Each cell of a sealed lead-acid battery breathes through a plastic neck, and this cap must let gas out at 10 to 20 kPa, then close again and keep air out for the battery's whole life, in acid mist. The neck is 7.9 mm across at its top, with a 0.4 mm chamfer, and stands 8.3 mm tall; slots 1.2 mm deep across its end lead gas to the outside. A fixed cover lies 2.2 mm above the neck's top, and the cap must be able to lift by at least 0.5 mm beneath it. Six per battery come to 1.8 million a year.

The cap is its own spring: a rubber cup stretched over the neck, with no other moving piece. EPDM stands the acid, and at 40 Shore A it is soft enough to open at low pressure.

The bore is 7.5 mm, so the neck stretches it by about 5%. With a 0.9 mm skirt wall I estimate that gas lifts it at about 16 kPa, which must be tested, since small changes in hardness or bore shift it.

The skirt is 4 mm long. Below the neck's slots and above its own 0.4 mm lead-in chamfer, some 2.4 mm of it seals. The top is 1.5 mm thick and leaves 0.7 mm to the cover, enough to lift but not to come off.

Compression moulding suits this plain cup. The mould parts at the skirt's end, which keeps flash off the sealing bore.

The part in CadQuery (millimetres):

```python
"""Valve cap."""

import cadquery as cq

NECK_D = 8
CAP_WALL, CAP_TOP, CAP_SKIRT, CAP_GRIP = 0.9, 1.5, 4, 0.25  # 40 Shore A: the skirt lifts at about 16 kPa

bore = NECK_D / 2 - CAP_GRIP  # drawn free: the neck stretches it
result = (
    cq.Workplane("XY", origin=(0, 0, -CAP_SKIRT))
    .circle(bore + CAP_WALL)
    .extrude(CAP_SKIRT + CAP_TOP)
    .faces(">Z")
    .edges()
    .fillet(0.8)
    .faces("<Z")
    .workplane()
    .hole(2 * bore, CAP_SKIRT)
    .faces("<Z")
    .edges(cq.selectors.RadiusNthSelector(0))
    .chamfer(0.4)
)
```
